Design the cover for a milled aluminium box that holds a sensor's circuit board behind a robot's foot.

- Datum: the box's flat top and the middle of its front edge. The box runs 56.2 mm back from there and 48 mm to each side. Mounting ears on its front 5 mm reach 64 mm to each side, level with the top; they stay uncovered.
- Four M3 threads: 4.2 and 52 mm back, 43.8 mm to each side.
- A sponge gasket lies in a rebate in the top and stands 0.5 mm proud. The cover must press it flush all round.
- The robot's foot rises 2 mm above the box top, 0.8 mm ahead of the front edge.
- A round cable plug passes over the middle of the box, 6 mm above its top.
- IP67, indoors; 400 a year; opened only for repair.

The gasket pushes up between screws that are almost 88 mm apart, so the lid has to be stiff, yet it must stay under the cable plug. A 3 mm plate of 5052-H32 does both and leaves 3 mm of air below the plug.

The gasket lies in a rebate, so the plate comes down on the box's metal rim. The rim sets the squeeze, and the screws can be tightened fully.

The outline follows the box, 56.2 by 96 mm with 4 mm corners. It doesn't overhang at the front, where the foot is only 0.8 mm away. Four 3.4 mm holes clear the M3 screws.

With no bends, threads or countersinks, the lid is finished by laser cutting, deburring and black anodising.

CAD program (build123d, mm):

```python
"""Sensor box lid, drawn in its place on the robot.

The middle of the box's front edge, at its top, is at (-115.8, 0, 26); the box runs back along -X.
"""

import math
from collections import namedtuple
from build123d import *

WAYS = {"+X": (1, 0, 0), "-X": (-1, 0, 0), "+Y": (0, 1, 0), "-Y": (0, -1, 0), "+Z": (0, 0, 1), "-Z": (0, 0, -1)}


def polar(radius, angle, at=(0, 0)):
    return (at[0] + radius * math.cos(math.radians(angle)), at[1] + radius * math.sin(math.radians(angle)))


def ring(pcd, count, start=0, at=(0, 0)):
    return [polar(pcd / 2, start + 360 * k / count, at) for k in range(count)]


def grid(us, vs):
    return [(u, v) for u in us for v in vs]


def corners(*points):
    """The circles that round the corners (u, v, radius) of an anticlockwise polygon."""
    circles = []
    for before, (u, v, r), after in zip(points[-1:] + points[:-1], points, points[1:] + points[:1]):
        a, b = ((Vector(p[0], p[1]) - Vector(u, v)).normalized() for p in (before, after))
        centre = Vector(u, v) + (a + b) * (r / abs(a.cross(b).Z))
        circles.append((centre.X, centre.Y, math.copysign(r, b.cross(a).Z)))
    return circles


def oblong(u0, u1, v0, v1, r):
    return corners((u0, v0, r), (u1, v0, r), (u1, v1, r), (u0, v1, r))


SENSOR_H = 127
J2_X = 50
J2_Z = 457
UPPER_ARM = 440
J4_Z = 35
FOREARM = 420
J2, J3, J4, J5 = (J2_X, J2_Z), (0, UPPER_ARM), (0, J4_Z), (FOREARM, 0)
COVER_WALL = 2.5
GASKET_GAP = 0.8
COVER_GAP = 1
CLEARANCE = {3: 3.4, 4: 4.5, 5: 5.5, 6: 6.6, 8: 9, 10: 11}
CAP = "ISO4762"
BUTTON = "ISO7380"
HEX = "ISO4017"
Motor = namedtuple("Motor", "frame corner_d body_d pilot_d pcd screw flange_t shaft_d shaft_l rotor_d stator_l brake_l encoder_d encoder_l plug")
MOTOR_400 = Motor(60, 80, 60, 50, 70, 5, 7, 14, 25, 32, 54, 28, 50, 20, "Mini-Fit 2x2")
MOTOR_FLAT = Motor(80, 102, 80, 70, 90, 5, 8, 14, 25, 50, 36, 24, 38, 10, "lead")
MOTOR_100 = Motor(40, 51, 38, 30, 45, 3, 5, 8, 15, 21, 38, 22, 38, 10, "Micro-Fit 2x2")
Gear = namedtuple("Gear", "axis start sense length outer_d race_d pitch_d race_at roller hub_d bore_d wall", defaults=[3])
J1_GEAR = Gear("Z", 270, 1, 36, 140, 110, 80, 23, 4, 42, 34)
J2_GEAR = Gear("Y", 22, 1, 54, 112, 84, 80, 45, 3, 32, 14)
J3_GEAR = Gear("Y", 85, -1, 37, 86, 70, 63, 27, 3, 14, 0)
J4_GEAR = Gear("X", 62, 1, 32, 80, 60, 43, 20, 2.5, 25, 19)
J5_GEAR = Gear("Y", 24.5, 1, 17, 76, 55, 43, 11, 1.2, 8, 0)
J6_GEAR = Gear("X", 49, 1, 22, 70, 52, 43, 17, 1.5, 13, 8, 5.5)
J1_TOP, J2_OUT, J3_OUT, J4_OUT, J5_TOP, J6_OUT = (g.start + g.sense * g.length for g in (J1_GEAR, J2_GEAR, J3_GEAR, J4_GEAR, J5_GEAR, J6_GEAR))
J1_RING_Z, J4_RING_X, J5_RING_Y, J5_PCD = 286, 76, 33, 69
CAM_FLOOR = {2: 3, 6: 2}
J1_MOTOR, J3_MOTOR, J4_MOTOR, J5_MOTOR = (0, -50.9), (-19, 266), (0, J4_Z - 40.5), (246, 0)
J1_MOTOR_Z, J3_MOTOR_Y, J4_MOTOR_X, J5_MOTOR_Y = 231, 83, 27, 35
MOTOR_PLATE_T, SMALL_PLATE_T, BELT_TAKE_UP = 5, 3, 2
TUBE_FLANGE_T = 3
FOOT_PITCH = 176
FOOT_H = 28
FOOT_REAR = -115
SENSING_Z = 70
SENSING_TOP = 90
DUCT_Z = 14.5
BOX_REAR = -172
BOX_FRONT = FOOT_REAR - GASKET_GAP
BOX_HALF = 48
BOX_TOP = 26
BOX_EAR_T = 5
BOARD_X = -144
BOARD_Z = 10
BOARD_T = 1.6
BOARD_HOLES = grid([-12, 12], [-38.5, 38.5])
BOX_LID_T = 3
BASE_FOOT_Z = 143
BASE_PITCH = 155
BASE_REAR = -100
PANEL_T = 5
BATTERY_LID_T = 3
BATTERY_Y = 89
BATTERY_Z = 209
DECK_Z = 261
J1_PCD = 130
DOG_T = 4
SLIDER_ANGLE = 30
KEEPER_Z = 266.8
KEEPER_T = 3
KEEPER_SCREW_R = 73.7
CONNECTOR_Z = 208
EARTH_STUD = (-34, 139)
PANEL_X = BASE_REAR - GASKET_GAP - PANEL_T
BATTERY_SEAT = 85
BATTERY_FLANGE_T = 2
CHEEK_SEAM = 97
CHEEK_OUT = 117.5
CAP_T = 3
CAP_PCD = 91
CHEEK_WEB_Y = 88
CAP_Y = CHEEK_OUT - CAP_T - 1.6
CHEEK_FLOOR = -84
TRUNNION_PCD = 78
TRUNNION_FLANGE_T = 4
BUSH_FLANGE_T = 5
STOP_R = 53
STOP_ANGLE = 282
STOP_SEAT = -87.5
STOP_HEAD_T = 6
STOP_HEAD_ARC = 21
ARM_SPLIT = -38
FORK_SEAM = 93
FORK_SCREWS = [polar(46, a, J3) for a in (-5, 80, 165)] + [(-57.3, 270), (28.3, 270), (-18.5, 223.5)]
J2_WEB_Y = 13
J3_WEB_Y = 91
SUPPORT_FLOOR = -80
ELBOW_SEAM, ELBOW_TILT = -51, 15
ELBOW_BACK = Rot(0, ELBOW_TILT, 0)
ELBOW_WEB_Y = 41
ELBOW_WEB_X = 55
FOREARM_ROOT = 175
FOREARM_LEFT = J5_TOP
FOREARM_RIGHT = -40
ROOT_FLANGE_T = 8
CHANNEL_Y = -37
TRUNNION_FACE = -24
COIL_FLOOR = -29
TOOL_Z = 47.5
VALVE_X = 297
TOOL_PLATE_T = 3
WRIST_HALF = 24.5
BRACKET_T = 2
BRACKET_REACH = 18
BRACKET_HOLE = 44
Clamp = namedtuple("Clamp", "name bore wall width screw reach")
TRUNK_CLAMP, ARM_CLAMP, LEAD_CLAMP = Clamp("Trunk clamp", 12, 1.5, 10, 4, 12), Clamp("Arm clamp", 9.5, 1.5, 10, 4, 10.5), Clamp("Lead clamp", 4.4, 1, 6, 3, 6.3)
CLAMP_TAB = 1.5
EARTH_WASHER = (4.3, 8, 0.5)  # DIN 6798 A, pressed flat: its teeth bite the bare seat under each earth lug
J1_BRACKET, J4_BRACKET = (-38, -26), (BRACKET_REACH + ARM_CLAMP.bore / 2 + ARM_CLAMP.wall, J4_Z + ARM_CLAMP.reach)
Hold = namedtuple("Hold", "clamp body way level at turn")
HOLDS = {"base": Hold(TRUNK_CLAMP, "base", "-X", J1_BRACKET[0] - BRACKET_REACH, (J1_BRACKET[1], J1_MOTOR_Z - BRACKET_HOLE), 0),
         "cheek": Hold(TRUNK_CLAMP, "turret", "-Y", CHEEK_FLOOR - 5, (-2, 391), -24),
         "waist": Hold(TRUNK_CLAMP, "upper arm", "-Y", -52, (-42, 245), 0),
         "fork": Hold(ARM_CLAMP, "upper arm", "-Y", SUPPORT_FLOOR, (-24, 338), 0),
         "elbow": Hold(ARM_CLAMP, "elbow", "-Y", J4_BRACKET[0] - BRACKET_REACH, (J4_MOTOR_X - BRACKET_HOLE, J4_BRACKET[1]), -90),
         "belly": Hold(ARM_CLAMP, "forearm", "-Y", 13, (281, -23), -90),
         "shank": Hold(LEAD_CLAMP, "upper arm", "-Y", 56, (-22, 150), 0),
         "nose": Hold(LEAD_CLAMP, "forearm", "-Y", CHANNEL_Y, (360, -4), 105),
         "wrist": Hold(LEAD_CLAMP, "wrist", "-Y", COIL_FLOOR, (0, -9.2), -90)}
Screws = namedtuple("Screws", "body standard d length way head face points frame", defaults=[Location()])


def square(pitch):
    return grid([-pitch / 2, pitch / 2], [-pitch / 2, pitch / 2])


def motor_screws(body, motor, length, way, face, at):
    return Screws(body, CAP, motor.screw, length, way, face + sum(WAYS[way]) * motor.flange_t, face, ring(motor.pcd, 4, 45, at))


def earth_screw(body, way, face, at, length=8):
    return Screws(body, BUTTON, 4, length, way, face + sum(WAYS[way]) * EARTH_WASHER[2], face, [at])


def cam_screw(k, standard, d, length, way, shaft_end):
    return Screws(f"J{k} rotor", standard, d, length, way, shaft_end + CAM_FLOOR[k], shaft_end, [(0, 0)])


FOREARM_SCREWS = grid([194, 307], [-36, 36]) + [polar(33.5, a, J5) for a in (-90, 0, 90)]
J1_OUTPUT_HOLES = ring(J1_PCD, 12, 165 + SLIDER_ANGLE)
SCREWS = {
    "Pedestal bolt": Screws("base", HEX, 10, 40, "+Z", FOOT_H - 1.6, 0, square(FOOT_PITCH)),
    "Sensing ring screw": Screws("base", CAP, 8, 35, "+Z", SENSING_TOP, SENSING_Z, ring(153, 4, 33) + ring(153, 4, 57)),
    "Sensing hub screw": Screws("base", CAP, 8, 35, "+Z", SENSING_TOP + 22, SENSING_TOP, ring(48, 8, 22.5)),
    "Sensor box screw": Screws("base", CAP, 4, 12, "-X", BOX_FRONT - BOX_EAR_T, FOOT_REAR, grid([-58.5, 58.5], [DUCT_Z])),
    "Board screw": Screws("base", BUTTON, 3, 6, "+Z", BOARD_Z + BOARD_T, BOARD_Z, [(BOARD_X + x, y) for x, y in BOARD_HOLES]),
    "Sensor lid screw": Screws("base", BUTTON, 3, 8, "+Z", BOX_TOP + BOX_LID_T, BOX_TOP, grid([BOX_REAR + 4.2, BOX_FRONT - 4.2], [4.2 - BOX_HALF, BOX_HALF - 4.2])),
    "Base bolt": Screws("base", CAP, 10, 35, "+Z", BASE_FOOT_Z - 1.6, SENSOR_H, square(BASE_PITCH)),
    "Connector plate screw": Screws("base", BUTTON, 4, 12, "-X", PANEL_X, BASE_REAR, grid([-50.5, 50.5], [153, CONNECTOR_Z, 264])),
    "Connector screw": Screws("base", BUTTON, 4, 10, "-X", PANEL_X - 5, PANEL_X, grid([-16, 16], [CONNECTOR_Z - 51.5, CONNECTOR_Z + 51.5])),
    "Earth screw": earth_screw("base", "-X", BASE_REAR, EARTH_STUD, 10),
    "Plate earth screw": earth_screw("base", "+X", PANEL_X + PANEL_T, (-33, 244), 6),
    "Battery box screw": Screws("base", BUTTON, 3, 8, "+Y", BATTERY_SEAT + BATTERY_FLANGE_T, BATTERY_SEAT, grid([0], [BATTERY_Z - 34, BATTERY_Z + 34])),
    "Battery lid screw": Screws("base", BUTTON, 4, 10, "+Y", BATTERY_Y + BATTERY_LID_T, BATTERY_Y, grid([-34, 34], [165, 253])),
    "J1 deck screw": Screws("base", CAP, 5, 20, "-Z", DECK_Z, J1_GEAR.start, ring(98, 12, 15)),
    "J1 keeper screw": Screws("base", BUTTON, 3, 8, "+Z", KEEPER_Z + KEEPER_T, KEEPER_Z, [polar(KEEPER_SCREW_R, SLIDER_ANGLE + 25 * k) for k in range(-2, 3)]),
    "J1 motor screw": motor_screws("base", MOTOR_400, 12, "-Z", J1_MOTOR_Z, J1_MOTOR),
    "J1 plate screw": Screws("base", CAP, 5, 16, "-Z", J1_MOTOR_Z, J1_MOTOR_Z + MOTOR_PLATE_T, [(-42, -55), (42, -55), (-58, -38), (58, -38)]),
    "Base bracket screw": Screws("base", BUTTON, 4, 6, "-Z", J1_MOTOR_Z - BRACKET_T, J1_MOTOR_Z, [J1_BRACKET]),
    "Base earth screw": earth_screw("base", "-X", BASE_REAR + 8, (-36, 167)),
    "J1 output screw": Screws("turret", CAP, 5, 30, "-Z", J1_RING_Z, J1_TOP, J1_OUTPUT_HOLES[2:]),
    "J1 dog screw": Screws("turret", CAP, 5, 35, "-Z", J1_RING_Z - DOG_T, J1_TOP, J1_OUTPUT_HOLES[:2]),
    "J1 tube screw": Screws("turret", BUTTON, 4, 8, "+Z", J1_TOP + TUBE_FLANGE_T, J1_TOP, ring(49, 3)),
    "J2 output screw": Screws("turret", CAP, 6, 25, "+Y", CHEEK_WEB_Y + BUSH_FLANGE_T, J2_OUT, ring(68, 12, 15, J2)),
    "J2 cap screw": Screws("turret", BUTTON, 3, 8, "+Y", CAP_Y + CAP_T, CAP_Y, ring(CAP_PCD, 4, 45, J2)),
    "J2 trunnion screw": Screws("turret", BUTTON, 4, 10, "-Y", CHEEK_FLOOR - TRUNNION_FLANGE_T, CHEEK_FLOOR, ring(TRUNNION_PCD, 6, 30, J2)),
    "J2 stop screw": Screws("turret", CAP, 5, 16, "-Y", STOP_SEAT - STOP_HEAD_T, STOP_SEAT, [polar(STOP_R, STOP_ANGLE + s * STOP_HEAD_ARC, J2) for s in (-1, 1)]),
    "Turret earth screw": earth_screw("turret", "-Y", CHEEK_FLOOR, (-4, 440), 6),
    "Turret cover screw": Screws("turret", CAP, 4, 10, "-Y", -CHEEK_SEAM - COVER_GAP - COVER_WALL, -CHEEK_SEAM, [polar(58, 116, J2), polar(58, 22, J2), (66, 374), (-37, 388)]),
    "J2 gear screw": Screws("upper arm", CAP, 5, 20, "-Y", J2_WEB_Y, J2_GEAR.start, ring(103, 4) + ring(103, 4, 20) + ring(103, 4, -20)),
    "J2 motor screw": motor_screws("upper arm", MOTOR_FLAT, 16, "-Y", J2_GEAR.start, (0, 0)),
    "J2 cam screw": cam_screw(2, CAP, 5, 12, "+Y", J2_GEAR.start + MOTOR_FLAT.shaft_l),
    "J3 gear screw": Screws("upper arm", CAP, 4, 12, "+Y", J3_WEB_Y, J3_GEAR.start, ring(75, 12, 5, J3)),
    "J3 motor screw": motor_screws("upper arm", MOTOR_400, 12, "-Y", J3_MOTOR_Y, J3_MOTOR),
    "J3 plate screw": Screws("upper arm", CAP, 4, 12, "+Y", J3_MOTOR_Y + MOTOR_PLATE_T, J3_MOTOR_Y, [(-32, 230), (-4, 230), (-40, 305), (2, 305)]),
    "Support screw": Screws("upper arm", CAP, 5, 20, "-Y", ARM_SPLIT - 8, ARM_SPLIT, [(-56, 200), (22, 200), (-57, 110), (34, 110)]),
    "Fork screw": Screws("upper arm", CAP, 5, 20, "-Y", ARM_SPLIT - 8, ARM_SPLIT, [(-45, 304), (-18, 304)]),
    "Left arm cover screw": Screws("upper arm", CAP, 4, 10, "+Y", FORK_SEAM + COVER_GAP + COVER_WALL, FORK_SEAM, FORK_SCREWS),
    "Right arm cover screw": Screws("upper arm", CAP, 4, 10, "-Y", -FORK_SEAM - COVER_GAP - COVER_WALL, -FORK_SEAM, FORK_SCREWS),
    "J3 output screw": Screws("elbow", CAP, 5, 16, "-Y", ELBOW_WEB_Y, J3_OUT, ring(39, 10)),
    "J4 gear screw": Screws("elbow", CAP, 3, 12, "-X", ELBOW_WEB_X, J4_GEAR.start, ring(53, 12, 15, J4)),
    "J4 motor screw": motor_screws("elbow", MOTOR_100, 8, "-X", J4_MOTOR_X, J4_MOTOR),
    "J4 plate screw": Screws("elbow", CAP, 4, 10, "-X", J4_MOTOR_X, J4_MOTOR_X + SMALL_PLATE_T, grid([-29.5, 29.5], [J4_MOTOR[1] - 1, J4_MOTOR[1] + 9])),
    "Elbow bracket screw": Screws("elbow", BUTTON, 4, 6, "-X", J4_MOTOR_X - BRACKET_T, J4_MOTOR_X, [J4_BRACKET]),
    "Elbow earth screw": earth_screw("elbow", "-X", 5, (29, 68)),
    "Elbow cover screw": Screws("elbow", CAP, 3, 8, "-X", ELBOW_SEAM - COVER_GAP - COVER_WALL, ELBOW_SEAM, grid([-43, 43], [-38, 62]), ELBOW_BACK),
    "J4 output screw": Screws("forearm", CAP, 3, 25, "-X", J4_RING_X, J4_OUT, ring(73, 12)),
    "J4 tube screw": Screws("forearm", BUTTON, 4, 8, "+X", J4_OUT + TUBE_FLANGE_T, J4_OUT, ring(36, 2)),
    "Extension screw": Screws("forearm", CAP, 5, 16, "-X", FOREARM_ROOT - ROOT_FLANGE_T + 1.5, FOREARM_ROOT, grid([-29, 29], [-36, 36])),
    "J5 gear screw": Screws("forearm", CAP, 3, 10, "+Y", J5_RING_Y + 5, J5_RING_Y, ring(J5_PCD, 8, 22.5, J5)),
    "J5 motor screw": motor_screws("forearm", MOTOR_100, 8, "-Y", J5_MOTOR_Y, J5_MOTOR),
    "J5 plate screw": Screws("forearm", CAP, 3, 8, "+Y", J5_MOTOR_Y + SMALL_PLATE_T, J5_MOTOR_Y, grid([J5_MOTOR[0] - 28, J5_MOTOR[0] + 28], [-15, 15])),
    "Forearm earth screw": earth_screw("forearm", "-Y", CHANNEL_Y, (348, -15)),
    "Tool plate screw": Screws("forearm", BUTTON, 3, 8, "+Z", TOOL_Z + TOOL_PLATE_T, TOOL_Z, grid([258.5, 315.5], [-21.5, 21.5])),
    "Valve screw": Screws("forearm", BUTTON, 3, 8, "+Z", TOOL_Z + TOOL_PLATE_T, TOOL_Z, grid([VALVE_X - 7.5, VALVE_X + 7.5], [0])),
    "Left forearm cover screw": Screws("forearm", BUTTON, 3, 8, "+Y", FOREARM_LEFT + COVER_GAP + COVER_WALL, FOREARM_LEFT, FOREARM_SCREWS[:4]),
    "Nose screw": Screws("forearm", BUTTON, 3, 8, "+Y", FOREARM_LEFT + COVER_GAP + COVER_WALL, J5_TOP, FOREARM_SCREWS[4:]),
    "Right forearm cover screw": Screws("forearm", BUTTON, 3, 8, "-Y", FOREARM_RIGHT - COVER_GAP - COVER_WALL, FOREARM_RIGHT, FOREARM_SCREWS),
    "J5 output screw": Screws("wrist", CAP, 3, 40, "-Y", WRIST_HALF - 33, WRIST_HALF, [polar(24.4, s * a) for s in (1, -1) for a in (70, 90, 110)]),
    "J5 trunnion screw": Screws("wrist", BUTTON, 3, 8, "-Y", COIL_FLOOR + 2, TRUNNION_FACE, [polar(16.8, s * a) for s in (1, -1) for a in (55, 125)]),
    "J6 motor screw": motor_screws("wrist", MOTOR_100, 8, "-X", J6_GEAR.start, (0, 0)),
    "J6 cam screw": cam_screw(6, BUTTON, 3, 8, "+X", J6_GEAR.start + MOTOR_100.shaft_l),
    "J6 gear screw": Screws("wrist", CAP, 3, 20, "+X", J6_GEAR.start + 14.5, J6_GEAR.start, ring(62.4, 6)),
    "Flange screw": Screws("flange", CAP, 3, 8, "+X", J6_OUT + 4.2, J6_OUT, [polar(15, a + s * 15) for a in (0, 180, 270) for s in (-1, 1)]),
}
SCREWS |= {f"{name.capitalize()} clamp screw": Screws(h.body, BUTTON, h.clamp.screw, 6, h.way, h.level - CLAMP_TAB, h.level, [h.at]) for name, h in HOLDS.items()}


def outline(circles, inset=0):
    """A face of arcs and tangents round circles (u, v, r), anticlockwise; a negative r is a hollow."""
    rims = [(Vector(u, v), r - inset) for u, v, r in circles]
    if len(rims) == 1:
        return Face(Wire.make_circle(rims[0][1], Plane(rims[0][0])))
    pairs = list(zip(rims, rims[1:] + rims[:1]))
    turns = [math.atan2((b - a).Y, (b - a).X) - math.acos((ra - rb) / (b - a).length) for (a, ra), (b, rb) in pairs]
    edges = []
    for k, ((a, ra), (b, rb)) in enumerate(pairs):
        t0, t1 = turns[k - 1], turns[k]
        sweep_angle = (t1 - t0) % math.tau if ra > 0 else -((t0 - t1) % math.tau)
        n0, middle, n1 = (Vector(math.cos(t), math.sin(t)) for t in (t0, t0 + sweep_angle / 2, t1))
        edges += [Edge.make_three_point_arc(a + n0 * ra, a + middle * ra, a + n1 * ra), Edge.make_line(a + n1 * ra, b + n1 * rb)]
    return Face(Wire(edges))


def level_plane(axis, level):
    """The plane across an axis, with (u, v) = (y, z), (x, z) or (x, y)."""
    return {"X": Plane.YZ.offset(level), "Y": Plane.XZ.offset(-level), "Z": Plane.XY.offset(level)}[axis]


axis = "Z"
level = BOX_TOP
thickness = BOX_LID_T
shape = oblong(BOX_REAR, BOX_FRONT, -BOX_HALF, BOX_HALF, 4)
screws = ["Sensor lid screw"]
windows = ()
slotted = None

with BuildPart() as plate:
    with BuildSketch(level_plane(axis, level)):
        add(outline(shape))
        for window in windows:
            add(outline(window), mode=Mode.SUBTRACT)
        for s in (SCREWS[name] for name in screws):
            with Locations(*s.points):
                if slotted is None:
                    Circle(CLEARANCE[s.d] / 2, mode=Mode.SUBTRACT)
                else:
                    SlotCenterToCenter(BELT_TAKE_UP, CLEARANCE[s.d], rotation=slotted, mode=Mode.SUBTRACT)
    extrude(amount=thickness, dir=WAYS["+" + axis])

result = plate.part
```
